An electrical cabinet hangs beside a machine bed on two level arms. Design the arm. Distances run outward from the plate that holds it to the bed; mm.

- Inner end: butts square on that steel plate.
- Cabinet: its flat floor lies on top of the arm, with two M8 screws from above at 95 and 635. The floor plate is 3 thick.
- The arm's outer end is closed by an end plate and must stay under the cabinet, which ends at 765.
- Load: the more heavily loaded arm takes 165 kg, centred at 390.
- The cabinet's door must not bind: sag at the outer end below 1.
- Coolant splash.
- 240 a year.

A cantilever with a flat top and a closed surface suggests square tube: it saws to length, and the cabinet's floor lies on it without brackets. I take 80 × 80 × 5 mm in S235, 670 mm long.

The moment at the plate is 1.62 kN × 390 mm = 630 N m. With a section modulus of about 33 cm³ that is 19 N/mm², and the end sags by roughly a quarter of a millimetre. Strength alone would allow a lighter tube. The wall is what I want: 5 mm gives an M8 thread four full turns, so the cabinet screws straight into the arm and no nuts have to be reached inside a closed tube.

The length puts the outer screw 35 mm from the end and leaves the arm hidden under the cabinet. Both threads are made in a jig before welding and painting, and the two arms are alike.

CAD program (CadQuery, mm):

```python
"""Cabinet arm. Z runs outward from the plate on the bed, and Y points up."""

import cadquery as cq

PITCH = 1.25  # M8; ISO 261, coarse

BED_HALF = 570
ARM_PLATE = 15
ARM_TUBE = 80
ARM_TUBE_WALL = 5
ARM_TUBE_R = 10
ARM_ROOT = BED_HALF + ARM_PLATE
CABINET_ARM_LENGTH = 670


def tube(length, size, wall, radius):
    bore = size - 2 * wall
    inside = cq.Workplane("XY").rect(bore, bore).extrude(length).edges("|Z").fillet(radius - wall)
    return cq.Workplane("XY").rect(size, size).extrude(length).edges("|Z").fillet(radius).cut(inside)


CABINET_DECK = 3
CABINET_FOOT_SCREW_D, CABINET_FOOT_SCREW_LENGTH = 8, 16
CABINET_FOOT_SCREWS = [(x - ARM_ROOT, 0) for x in (680, 1220)]

# The holes are cut to two pitches past the tips of the screws, which end inside the tube; only the wall is threaded.
thread_depth = CABINET_FOOT_SCREW_LENGTH - CABINET_DECK + 2 * PITCH

result = (
    tube(CABINET_ARM_LENGTH, ARM_TUBE, ARM_TUBE_WALL, ARM_TUBE_R)
    .copyWorkplane(cq.Workplane("ZX", origin=(0, ARM_TUBE / 2, 0)))
    .pushPoints(CABINET_FOOT_SCREWS)
    .hole(CABINET_FOOT_SCREW_D, thread_depth)
)
```
